Each of a water cannon's two swivels needs a fixed end stop, so 200 a year. All distances are radii from the swivel's axis. The stop sits in a 10 mm radial hole through the aluminium housing, which opens inside at 47.5 mm. A switch plate closes the hole's outer end at 62 mm. Inside turns a steel ring with a gap in its rim; the rim is at 46.8 mm and the gap's floor at 41.3 mm. At either end of the travel, a flat end face of the gap runs against the stop. The faces are set for a stop 7 mm wide. The motor can push with 150 N m. Some damp and grease get in, and the stop must not wear or dent over the years.

The stop is a round pin, as its hole is, but a round tip would meet the ring's flat faces on a line. So the last 4 mm has two milled flats, 7 mm apart, which lie flat on the gap's ends.

The pin is 18.6 mm long. From the switch plate at 62 mm it reaches in to 43.4, so it overlaps the ring's rim by 3.4 mm and clears the gap's floor by 2.1. At a radius of about 45 mm, 150 N m becomes 3.3 kN. Spread over some 3.4 × 7 mm of flat, that is about 140 MPa, and bending where the pin leaves the housing is of the same order.

Stainless 420 bears this. It must be hardened and tempered, to about 50 HRC, which also helps it to resist rust: soft, it would wear sooner and could rust in the damp. The body is turned to 9.96 mm, a slip fit that can be turned to line up its flats before it is bonded. Its outer end lies flush with the housing, and if it were plain, nothing there would show where the flats are or give a grip. So that end has a screwdriver slot parallel to the flats, 1.5 mm wide and 1.5 deep, which the fitter sets parallel to the swivel's axis.

CAD program (CadQuery, mm):

```python
"""Stop pin. Its tip is at z = 0, 43.4 mm from the swivel's axis, and z runs outward."""

import cadquery as cq

SWITCH_PAD = 62
STOP_PIN_D = 10
STOP_PIN_FLATS = 7
STOP_PIN_TIP = 43.4
STOP_PIN_NOSE = 4
STOP_PIN_SLOT = 1.5  # width and depth
SLIP = 0.02

end = SWITCH_PAD - STOP_PIN_TIP

# The limit switch's plate covers it
pin = cq.Workplane("XY").circle(STOP_PIN_D / 2 - SLIP).extrude(end).edges("%CIRCLE").chamfer(0.3)

flats = (
    cq.Workplane("XY")
    .rarray(STOP_PIN_FLATS + STOP_PIN_D, 1, 2, 1)
    .rect(STOP_PIN_D, 2 * STOP_PIN_D)
    .extrude(STOP_PIN_NOSE)
)
pin = pin.cut(flats)

slot = (
    cq.Workplane("XY", origin=(0, 0, end - STOP_PIN_SLOT))
    .rect(STOP_PIN_SLOT, 2 * STOP_PIN_D)
    .extrude(STOP_PIN_SLOT)
)
pin = pin.cut(slot)  # parallel to the flats, to turn them into line

result = pin
```
